Body of a field-fitted LC fibre plug; 300,000 a year, indoors, flame class V-0. Millimetres: x back from its front face, z up from the fibre.

- Adapter: nose 4.47 square to x 12.1 or beyond, bore 3.1; latch catch x 8.6, ears 4.3 wide to z 5.05, arm 2.3, root 3.3; ears drop 0.8 under 10 N.
- Ferrule carrier, 2.9 across: its clip bears at x 6.2, its 7 N spring at x 21.1.
- Clamp slider, 3.3 wide, z -2.14 to 1.66: runs x 6.9 to 16, thumbed from below.
- Lid: cheeks 4.7 apart, rounded to radius 1.85 about 1.6 holes at x 21, z -0.95; its tongue, 2.15 from the holes' axis, stops it 40° open; brings the lower half of thread and jaws.
- Boot: nut thread 5.1/4.3, pitch 1, from x 25; its cone closes the jaws, which end at x 37.
- Cable: 3 mm jacket from x 33, 0.9 buffer ahead, 29 N pull.

Almost everything in the plug locates on this piece, so I mould it in one, latch included, in V-0 nylon. Nylon fills the 0.49 mm walls beside the slider's 3.5 mm cavity and lets the latch flex.

The latch bends in a leaf 0.9 mm thick and 3.6 mm long. About 14° of turn drops the ears 0.9 mm for roughly 4 N, and the 5.7 mm rear block stops the arm. A 29 N pull bends the same leaf, so latch strength must be tested.

The window is open below for the thumb. Its front wall takes the clip, and the wall at x 21.1 takes the spring. A 1.1 mm throat through that wall, with a funnel behind, guides the buffer.

Stubs of 1.4 mm, bevelled underneath, let the lid's cheeks snap on. The upper jaw is moulded 1.2° open, and its four teeth turn their steep flanks to the pull.

The mould parts on the latch's plane; a pin forms the bore, and slides form window and trough.

CAD program (FreeCAD, mm):

```python
"""Housing."""

from math import cos, radians, sin, tan
import FreeCAD as App
import Part
from FreeCAD import Vector

PLAY = 0.1  # a side, on running fits
NOSE, NOSE_R, BORE = 4.47, 0.4, 3.1
CATCH_X, ROOT_TOP, EAR_TOP = 8.6, 3.4, 5.05
ROOT_W, EAR_W, ARM_W = 3.3, 4.3, 2.3
BLOCK, BLOCK_X, BRIDGE_END, TAIL_X = 5.7, 13.5, 19.3, 25
WINDOW_X, WINDOW_END, WINDOW_Z = 6.2, 16, -1.3
CAVITY_W, CAVITY_TOP = 3.5, 1.7
SEAT_X, THROAT_END, THROAT_D = 21.1, 21.8, 1.1  # wall behind the spring, with the throat that guides the fibre's buffer
TROUGH_W, TROUGH_H = 1.8, 3  # too narrow for a jacket, and high for the fibre's bow
ROOT_X, ROOT_END, RAMP_X, THUMB_X, LATCH_END, LATCH_TOP = 1.4, 4.2, 6.6, 13.1, 17.1, 7.05
LATCH_ANGLE, LEAF_T, ARM_T, EAR_T = 15.5, 0.9, 1.3, 0.7
LEAF_X = 3
PIVOT_X, PIVOT_Z, PIVOT_D, CHEEK_R = 21, -0.95, 1.4, 1.85
TONGUE_R = 2.15
TONGUE_ANGLE = -102
LID_W = 6
LID_T = 0.65
LID_OPEN = 40
KNUCKLE_R, PIVOT_L = 1.5, 0.4
NECK_W = LID_W - 2 * (LID_T + PLAY)
THREAD_D, THREAD_ROOT_D, PITCH, TURNS, FLANK, CREST_W = 4.9, 4, 1, 5, 7, 0.35
JAW_X, JAW_END = TAIL_X + TURNS * PITCH, 37
JAW_D, JAW_TIP_D, JAW_NOSE_D, JAW_OPEN, CONE_ANGLE = THREAD_ROOT_D, 3.7, 3.3, 1.2, 30
TEETH, TOOTH_PITCH, TOOTH_D, GULLET_D = 4, 1.1, 2.1, 2.7
JAW_ROOT_X, JAW_ROOT_Z = JAW_X + 0.1, (JAW_D + TROUGH_H) / 4
BOOT_D = 6

ORIGIN, X, Y = Vector(0, 0, 0), Vector(1, 0, 0), Vector(0, 1, 0)


def polygon(points):
    return Part.makePolygon(points + points[:1])


def turned(*outline):
    """The solid that an outline of (x, radius) sweeps about the fibre's axis."""
    return Part.Face(polygon([Vector(x, r, 0) for x, r in outline])).revolve(ORIGIN, X, 360)


def rod(d, start, end):
    return turned((start, 0), (end, 0), (end, d / 2), (start, d / 2))


def across(outline, width):
    """The solid of a side view's outline of (x, z), with its width centred on the fibre's axis."""
    return Part.Face(polygon([Vector(x, -width / 2, z) for x, z in outline])).extrude(Y * width)


def edges_along(shape, axis):
    """The edges of a prism that run along an axis."""
    return [e for e in shape.Edges if abs(e.tangentAt(e.FirstParameter).dot(axis)) > 0.999]


def upper(z):
    """The room above a height, round the tail and jaws."""
    return Part.makeBox(3 * JAW_END, 2 * BOOT_D, BOOT_D, Vector(-1.5 * JAW_END, -BOOT_D, z))


def on_latch(x, above=0):
    """The point at x that lies so far above the latch's sloping underside."""
    return x, ROOT_TOP - LEAF_T + (x - ROOT_END) * tan(radians(LATCH_ANGLE)) + above


def off_pivot(radius, angle):
    return PIVOT_X + radius * cos(radians(angle)), PIVOT_Z + radius * sin(radians(angle))


def thread(crest_d, root_d, crest_w, flank, start):
    """A right-hand ridge, as one solid a turn."""
    crest, foot = crest_d / 2, root_d / 2 - 0.1
    foot_w = crest_w + 2 * (crest - foot) * tan(radians(flank))
    profile = polygon([
        Vector(foot, 0, -foot_w / 2), Vector(crest, 0, -crest_w / 2),
        Vector(crest, 0, crest_w / 2), Vector(foot, 0, foot_w / 2),
    ])
    turn = Part.Wire(Part.makeHelix(PITCH, PITCH, crest)).makePipeShell([profile], True, True)
    along_x = App.Rotation(Vector(0, 1, 1), Vector(0, -1, 1), Vector(1, 0, 0), "ZXY")
    ridges = []
    for k in range(-1, TURNS + 1):
        ridge = turn.copy()
        ridge.Placement = App.Placement(Vector(start + k * PITCH, 0, 0), along_x)
        ridges.append(ridge)
    return ridges


def slot(x, z, length, width):
    """An upright slot's outline, square to the fibre and centred at height z."""
    r = width / 2
    low, high = z - length / 2 + r, z + length / 2 - r
    return Part.Wire([
        Part.LineSegment(Vector(x, -r, low), Vector(x, -r, high)).toShape(),
        Part.Arc(Vector(x, -r, high), Vector(x, 0, high + r), Vector(x, r, high)).toShape(),
        Part.LineSegment(Vector(x, r, high), Vector(x, r, low)).toShape(),
        Part.Arc(Vector(x, r, low), Vector(x, 0, low - r), Vector(x, -r, low)).toShape(),
    ])


def trough(start):
    """The fibre's way through the threaded tail."""
    return Part.Face(slot(start, 0, TROUGH_H, TROUGH_W)).extrude(X * (JAW_X - start))


def jaw():
    """The upper toothed jaw: round when the boot has closed it, and moulded sprung open."""
    tooth = [(0, GULLET_D), (0.4, TOOTH_D), (0.6, TOOTH_D), (0.65, GULLET_D)]  # the steep flank faces the pull
    teeth = [(JAW_END - k * TOOTH_PITCH - run, d / 2) for k in range(TEETH) for run, d in tooth]
    nose_l = (JAW_TIP_D - JAW_NOSE_D) / 2 / tan(radians(CONE_ANGLE))
    closed = turned(
        (JAW_X - 0.1, TROUGH_H / 2 + 0.03), (JAW_X - 0.1, JAW_D / 2 - 0.03),
        (JAW_END - nose_l, JAW_TIP_D / 2), (JAW_END, JAW_NOSE_D / 2), *teeth
    ).common(upper(0.15))
    return closed.rotated(Vector(JAW_ROOT_X, 0, JAW_ROOT_Z), Y, -JAW_OPEN)


def half_tail():
    """The upper half of the boot's thread, with the upper jaw; the lid brings the lower half."""
    tail = rod(THREAD_ROOT_D, TAIL_X - 2 * PITCH, JAW_X + 2 * PITCH)
    tail = tail.multiFuse(thread(THREAD_D, THREAD_ROOT_D, CREST_W, FLANK, TAIL_X))
    return (
        tail
        .common(turned((TAIL_X, 0), (TAIL_X, BOOT_D / 2), (JAW_X - PITCH, BOOT_D / 2), (JAW_X, JAW_D / 2 + 0.05), (JAW_X, 0)))
        .common(upper(0))
        .fuse(jaw())
    )


def latch():
    """Root, thin leaf, ramp with its two ears, and thumb lever."""
    outline = [
        (ROOT_X, CAVITY_TOP), (ROOT_X, ROOT_TOP), (ROOT_END, ROOT_TOP), on_latch(RAMP_X, LEAF_T), on_latch(RAMP_X + 1, ARM_T),
        on_latch(THUMB_X, ARM_T), (THUMB_X + 0.4, LATCH_TOP), (THUMB_X + 2.2, LATCH_TOP), on_latch(LATCH_END, 0.7),
        on_latch(LATCH_END), on_latch(ROOT_END), (LEAF_X, ROOT_TOP - LEAF_T), (LEAF_X, CAVITY_TOP),
    ]
    blank = across(outline, BLOCK)
    blank = blank.makeFillet(0.3, [e for e in edges_along(blank, Y) if e.CenterOfMass.z > CAVITY_TOP + 0.01])
    root = Part.makeBox(CATCH_X, ROOT_W, EAR_TOP, Vector(0, -ROOT_W / 2, 0))
    ears = across(
        [on_latch(RAMP_X, ARM_T - EAR_T), on_latch(CATCH_X, ARM_T - EAR_T), (CATCH_X, EAR_TOP), (RAMP_X, EAR_TOP)],
        EAR_W,
    )
    lever = Part.makeBox(2 * LATCH_END, ARM_W, 2 * LATCH_TOP, Vector(0, -ARM_W / 2, 0))
    return blank.common(lever.multiFuse([root, ears]).removeSplitter())


# Nose and rear block
housing = Part.makeBox(BLOCK_X, NOSE, NOSE, Vector(0, -NOSE / 2, -NOSE / 2))
housing = housing.makeFillet(NOSE_R, edges_along(housing, X))
housing = housing.makeChamfer(0.15, [e for e in housing.Edges if abs(e.CenterOfMass.x) < 1e-4])
block = Part.makeBox(TAIL_X - BLOCK_X, BLOCK, BLOCK, Vector(BLOCK_X, -BLOCK / 2, -BLOCK / 2))
block = block.makeFillet(NOSE_R, edges_along(block, X))
housing = housing.fuse(block)

# Room for the lid round the knuckle, and the face that stops its tongue
knuckle = Part.makeCylinder(KNUCKLE_R, 2 * BLOCK, Vector(PIVOT_X, -BLOCK, PIVOT_Z), Y)
lid_room = across(
    [
        (BRIDGE_END, -BLOCK), (TAIL_X, -BLOCK), (TAIL_X, 0), (PIVOT_X, 0), (PIVOT_X, PIVOT_Z),
        off_pivot(TONGUE_R + PLAY, TONGUE_ANGLE - LID_OPEN), (BRIDGE_END, -BLOCK / 2),
    ],
    2 * BLOCK,
).cut(knuckle)
housing = housing.cut(lid_room)

# Recesses for the cheeks
recess_r = CHEEK_R + PLAY
pivot = Vector(PIVOT_X, -NECK_W / 2, PIVOT_Z)
left, right = pivot - X * recess_r, pivot + X * recess_r
down = Vector(0, 0, -BLOCK)
recess = Part.Face(Part.Wire([
    Part.LineSegment(left + down, left).toShape(),
    Part.Arc(left, pivot + Vector(0, 0, recess_r), right).toShape(),
    Part.LineSegment(right, right + down).toShape(),
    Part.LineSegment(right + down, left + down).toShape(),
])).extrude(Vector(0, -LID_T, 0))
housing = housing.cut(recess).cut(recess.mirror(ORIGIN, Y))

# Pivot stubs
top, low = NECK_W / 2 + PIVOT_L, PIVOT_Z - PIVOT_D / 2 - PLAY
stubs = Part.makeCylinder(PIVOT_D / 2, 2 * top, Vector(PIVOT_X, -top, PIVOT_Z), Y)
bevel_x = PIVOT_X - PIVOT_D
bevel = Part.Face(polygon([
    Vector(bevel_x, NECK_W / 2 + 0.05, low), Vector(bevel_x, top, low), Vector(bevel_x, top, PIVOT_Z - 0.25),
])).extrude(X * (2 * PIVOT_D))
housing = housing.fuse(stubs).cut(bevel).cut(bevel.mirror(ORIGIN, Y))

# Window, and the cavity in which the slider runs
window = Part.makeBox(WINDOW_END - WINDOW_X, 2 * BLOCK, BLOCK, Vector(WINDOW_X, -BLOCK, WINDOW_Z - BLOCK))
window = window.makeFillet(0.15, edges_along(window, Y))
cavity = Part.makeBox(WINDOW_END - WINDOW_X, CAVITY_W, BLOCK, Vector(WINDOW_X, -CAVITY_W / 2, CAVITY_TOP - BLOCK))
cavity = cavity.makeFillet(0.2, edges_along(cavity, X))
housing = housing.cut(window).cut(cavity).fuse(latch()).fuse(half_tail())

# Nose bore, drafted spring pocket and throat
housing = housing.cut(
    turned((0, 0), (THROAT_END, 0), (THROAT_END, THROAT_D / 2 + 0.1), (THROAT_END - 0.3, THROAT_D / 2), (SEAT_X, THROAT_D / 2),
           (SEAT_X, BORE / 2 - 0.045), (WINDOW_END, BORE / 2), (0, BORE / 2))
)

# Cable trough, and the open funnel that leads from it to the throat
sections = [
    slot(x, height - BLOCK / 2, BLOCK, width)
    for x, width, height in (
        (THROAT_END, THROAT_D + 0.3, THROAT_D / 2 + 0.15),
        (TAIL_X, TROUGH_W, TROUGH_H / 2),
    )
]
funnel = Part.makeLoft(sections, True)
housing = housing.cut(trough(TAIL_X)).cut(funnel)

result = housing.removeSplitter()
Part.show(result)
```
